Electronics stand behind a chamber baked at 180 °C, and this insulation shields them, in a space from y 528 to a steel wall at y 585, x ±309 and z 110 to 904 (mm from front, centreline and bench), with the other walls' slabs butting on it at y 535. Through it pass, at (x, z), a 32 mm tube (-195, 780), 20 mm stems (0, 735), (-60, 580) and (-60, 240), 10 mm posts (±140, 320) and (±140, 660), and 6 mm stems, some in 12 mm grommets, (-110, 610), (-145, 610), (70, 620), (70, 275) and (200, 842), and 5 mm tubes (0, 500), (-110, 400) and (-110, 500). The stem at (0, 735) sits in a grommet 25.4 mm across, which stands 3 mm out of the wall. M3 screws stand 3 mm out of the wall at (-60±30, 580), (-60±22, 240), (70±22, 620) and (0±22, 400); it bears no load, and 2,000 a year are made.

I cut this from a slab of melamine foam, good for 200 °C, and core the holes in a jig. It is 50 mm thick, so it reaches from the wall to the other slabs and stays 7 mm clear of the chamber's side of the space. Through the chamber's back about 0.05 / 0.05 x 0.49 x 0.665 x 145 = 47 W then escapes in the bake.

At 616 x 794 mm it covers the whole wall. The other slabs end against its face, so no joint between slabs runs straight through to the steel.

Fifteen holes are 24 mm, for posts and stems alike, so one cutter makes them all. That leaves 2 mm round the 20 mm stems and room for the small grommets. The large grommet at (0, 735) is 0.7 mm too wide all round for its hole, in the last 2 mm before the wall. It presses on 54 mm2 of foam, which gives way at about 0.01 N/mm2, so half a newton seats the slab there. The tube's hole is 32 mm and fits it closely.

Eight 10 mm holes clear the M3 screws. Without them the foam would be held off the wall.

The model, in FreeCAD:

```python
"""Rear wool.

The origin is the middle of the face toward the chamber, at x 0, y 535, z 507 of the product.
Here x runs toward the product's -x, y runs up, and z runs back to the steel wall.
"""

import FreeCAD as App
import Part
from FreeCAD import Vector

PAIR = (-1, 1)
T = 1
WIDTH = 620
HEIGHT = 905
DECK_Z = 110
INSIDE = WIDTH - 2 * T
FRAME_H = HEIGHT - T - DECK_Z
WOOL = 50
PORT_D = 32
PORT, FAN = (-195, 780), (0, 735)
POSTS = [(s * 140, z) for z in (320, 660) for s in PAIR]
THERMISTORS, CUT_OUT, HEAT_PIPE = [(-110, 610), (-145, 610)], (70, 620), (70, 275)  # one thermistor controls, the other limits
CO2_PROBE, UV_LAMP = (-60, 580), (-60, 240)
NOZZLES = [(0, 500), (-110, 400), (-110, 500)]  # gas in, sample out, vent
HEATER_LEAD, VALVE = (200, 842), (0, 400)
EARS = {CO2_PROBE: 60, UV_LAMP: 44, CUT_OUT: 44, VALVE: 44}  # pitch of each unit's two screws

UNIT_SCREWS = [(x + s * pitch / 2, z) for (x, z), pitch in EARS.items() for s in PAIR]


def on(spots):
    """Places of the product, as the piece has them."""
    return [Vector(-x, z - DECK_Z - FRAME_H / 2, 0) for x, z in spots]


def holes(spots, d):
    return [Part.makeCylinder(d / 2, WOOL + 2, p - Vector(0, 0, 1)) for p in on(spots)]


def slab(w, h, t=WOOL):
    return Part.makeBox(w, h, t, Vector(-w / 2, -h / 2, 0))


WOOL_HOLES = [([PORT], PORT_D), (UNIT_SCREWS, 10),
              ([FAN, CO2_PROBE, UV_LAMP, *THERMISTORS, CUT_OUT, HEAT_PIPE, HEATER_LEAD, *NOZZLES, *POSTS], 24)]

wool = slab(INSIDE - 2, FRAME_H)
for spots, d in WOOL_HOLES:
    wool = wool.cut(holes(spots, d))

result = wool
Part.show(result)
```
